Wanted: one fold-out implement that opens bottles and drives the larger slotted screws. It sits in the middle of a multitool's handle.

- Bottle: 26 mm crown cork, up to 200 N at its edge.
- Screw tip: 1 x 5.5 mm to ISO 2380, 1.3 N m.
- Pivot 4.9 mm (datum; x along the stowed piece, y toward the handle's back); place between spacers 2.5 mm.
- Leaf spring 1.2 mm thick, underside y = 5 from x = 15.6 to 32, sloping up to its end 2.3 mm behind the pivot; slope 2.7° at rest, 6° at most. It holds the piece stowed and at half a turn, where its end is the stop.
- The folded plier jaws come down beyond the leaf: stay under a line from (32, 5) to (50, 0).
- The handle's plates end at y = -7.6; a fingernail must open the piece past them.
- Damp, 50,000 a year.

Both jobs fit on one 38.5 mm blank if the bottle mouth is cut into the side and the screw tip ends it. That keeps the piece under the folded jaws.

The near hook goes under the cork's edge and the far lobe, 11 mm away, rests on top. Between them the mouth goes down to y = -3. The metal left beside it is 3.3 mm high and 2.5 mm thick. A cork is 6 mm high, so it lies about 33° askew between hook and lobe, and 200 N on the lobe acts 7.1 mm from the middle of this neck: about 310 MPa in bending. 1.3 N m on the screw tip gives about 290 MPa there in shear. Steel 420, hardened to 50 HRC, takes both; the torque on the thin tip itself is to be tested.

The tip is ground on both faces at 7° down to 1 mm.

A lug stands 1.2 mm out past the plates for the nail, so no groove has to be milled. The base has an R6.6 round to lift the leaf, a flat for each rest position and an undercut stop shoulder.

The part in OpenSCAD (millimetres):

```openscad
// Cap lifter.

$fn = 96;

BORE = 5;
LEAF_Y = 5;
LEAF_SLOPE = 6;
LEAF_TAIL = 3;
// the cam, and the heights of its two corners
BASE_R = 6.6;
STOWED_FLAT = 5.9;
OPEN_FLAT = 5.8;
SPINE = -7.8;
KICK = [[8, LEAF_Y - 0.3, 4], [11.5, LEAF_Y + 0.2, 1]];  // meets the leaf as it lies on the stowed flats
DRIVER_TAPER = 7;
// tip 1 x 5.5 to ISO 2380; the near hook goes under a 26 mm crown cork, the far lobe on top of it
LIFTER_T = 2.5;
LIFTER_L = 38.5;
LIFTER_TIP_T = 1;
LIFTER = [
    [14, 3.8, 3], [20.4, 3.8, 0.6], [16.2, 0.4, 1.5], [19, -3, 1.5], [27, -3, 1.5], [30.4, 3.3, 0.8],
    [LIFTER_L, -0.8, 0], [LIFTER_L, -6.3, 0],
    [26, -6.3, 1], [26.5, -8.8, 0.6], [23.5, -8.8, 1], [21.5, SPINE, 2]
];

// Points of an arc that starts at an angle and sweeps on by turn, counterclockwise if positive.
function arc(centre, radius, start, turn) =
    let (steps = max(1, ceil(abs(turn) * $fn / 360)))
    [for (i = [0:steps])
        let (a = start + turn * i / steps)
        centre + radius * [cos(a), sin(a)]];

// Points around the corner [x, y, radius].
function round_corner(before, corner, after) =
    let (
        point = [corner.x, corner.y],
        radius = corner.z,
        heading = atan2(corner.y - before.y, corner.x - before.x),
        next_heading = atan2(after.y - corner.y, after.x - corner.x),
        turn = (next_heading - heading + 540) % 360 - 180,
        side = sign(turn),
        setback = radius * tan(abs(turn) / 2),
        start = point - setback * [cos(heading), sin(heading)],
        centre = start + side * radius * [-sin(heading), cos(heading)]
    )
    radius == 0 ? [point] : arc(centre, radius, heading - side * 90, turn);

// The base that all implements share (cam, two detent flats, kick, stop shoulder), and the outline from kick to spine.
// Open, a corner stands 0.2 above the leaf as it lies on the stowed bases: it takes the whole leaf, which turns it to the stop with 0.2 N m.
// The shoulder is undercut by the leaf's slope, so that the leaf's end cannot jump it.
module blank(corners, t) {
    stowed = [-sqrt(pow(BASE_R, 2) - pow(STOWED_FLAT, 2)), STOWED_FLAT, 0];
    opened = [-sqrt(pow(BASE_R, 2) - pow(OPEN_FLAT, 2)), -OPEN_FLAT, 0];
    shoulder = [LEAF_TAIL / cos(LEAF_SLOPE) + SPINE * tan(LEAF_SLOPE), SPINE, 0];
    root = [LEAF_TAIL / cos(LEAF_SLOPE) - OPEN_FLAT * tan(LEAF_SLOPE), -OPEN_FLAT, 0.3];
    points = concat([stowed], KICK, corners, [shoulder, root, opened]);

    opened_angle = asin(OPEN_FLAT / BASE_R);
    stowed_angle = asin(STOWED_FLAT / BASE_R);

    linear_extrude(height = t, center = true)
        difference() {
            polygon([
                for (i = [1:len(points) - 2])
                    each round_corner(points[i - 1], points[i], points[i + 1]),
                each arc([0, 0], BASE_R, 180 + opened_angle, -opened_angle - stowed_angle)
            ]);
            circle(d = BORE);
        }
}

// What a grinder takes off one face (side 1 or -1) to thin it toward a tip at x = length.
module point_bevel(length, tip_t, angle, side, half_w = 12, reach = 10) {
    slope = tan(angle);
    low = tip_t / 2 - slope;
    high = tip_t / 2 + reach * slope;
    rotate([90, 0, 0])
        linear_extrude(height = 2 * half_w, center = true)
            polygon([[length + 1, side * low], [length - reach, side * high], [length + 1, side * high]]);
}

difference() {
    blank(LIFTER, LIFTER_T);
    for (side = [1, -1])
        point_bevel(LIFTER_L, LIFTER_TIP_T, DRIVER_TAPER, side);
}
```
